An outlet cover on a pool cleaner is turned by hand to steer, and the owner needs a scale to set it by. The scale goes on the outside of a fixed tube.

Datum: the tube's axis and its foot. The tube is 34 mm long, 84 mm across at the foot, and tapers by 0.6 degrees a side. Boxes on its flanks leave the surface free for 66 degrees either side of top centre. The cover's pointer, 3 mm wide, sweeps at a radius of 43.0 mm and reaches down to 28 mm from the foot. It travels 65 degrees each way and clicks every 5 degrees up to 60.

The marks must outlast sun, chlorine and scrubbing. 40,000 a year, in one colour per piece.

Marks that are only printed can be scrubbed off, so I engrave them. The piece is 0.5 mm polyester film. One laser engraves the ticks and cuts the outline, with no mould to pay for, and the strip is then curved over a warm form to the tube's radius of 41.8 mm.

At 0.5 mm thick its face lies at 42.3, which leaves 0.7 mm under the pointer. It covers 64 degrees each way and so stops short of the boxes. It is 14 mm wide and lies between 18 and 32 mm from the tube's foot.

There is a tick for every click, 25 in all. Those at the tens are 3 mm long and those between 2 mm, so the owner can count them. They are 0.3 mm wide and 0.3 deep, which leaves 0.2 mm of film beneath.

The ticks start 27.5 mm from the foot, just clear of the pointer's tip, and end at 24.5 or 25.5. The pointer covers all above 28, so if they started near the strip's edge, at 30.5, it would hide the tick it stands on: only 0.5 mm of a long tick would show and nothing of a short one.

The model, in FreeCAD:

```python
"""Dial strip."""

import math

import FreeCAD as App
import Part
from FreeCAD import Vector

RIB_DRAFT = 0.6
TUBE_D = 84
DIAL_Z, DIAL_W, DIAL_T, DIAL_ARC, DIAL_STEP = 25, 14, 0.5, 64, 5


def slope(degrees):
    return math.tan(math.radians(degrees))


DIAL_R = TUBE_D / 2 - (DIAL_Z - DIAL_W / 2) * slope(RIB_DRAFT)
DIAL_TICKS = [(a, 3 if a % 10 == 0 else 2) for a in range(-60, 61, DIAL_STEP)]  # degrees, length
TICK_W, TICK_DEPTH, TICK_EDGE = 0.3, 0.3, 4.5  # the ticks start just clear of the pointer's tip


def make_dial_strip():
    top = DIAL_Z + DIAL_W / 2 - TICK_EDGE
    origin, axis = Vector(0, 0, 0), Vector(0, 0, 1)
    base = Vector(0, 0, DIAL_Z - DIAL_W / 2)
    dial = Part.makeCylinder(DIAL_R + DIAL_T, DIAL_W, base, axis, 2 * DIAL_ARC)
    dial.rotate(origin, axis, 90 - DIAL_ARC)
    dial = dial.cut(Part.makeCylinder(DIAL_R, DIAL_W + 2, base - axis))
    ticks = []
    for a, long in DIAL_TICKS:
        y = DIAL_R + DIAL_T - TICK_DEPTH
        tick = Part.makeBox(TICK_W, DIAL_R + 1 - y, long, Vector(-TICK_W / 2, y, top - long))
        tick.rotate(origin, axis, a)
        ticks.append(tick)
    return dial.cut(ticks)


result = make_dial_strip()
Part.show(result)
```
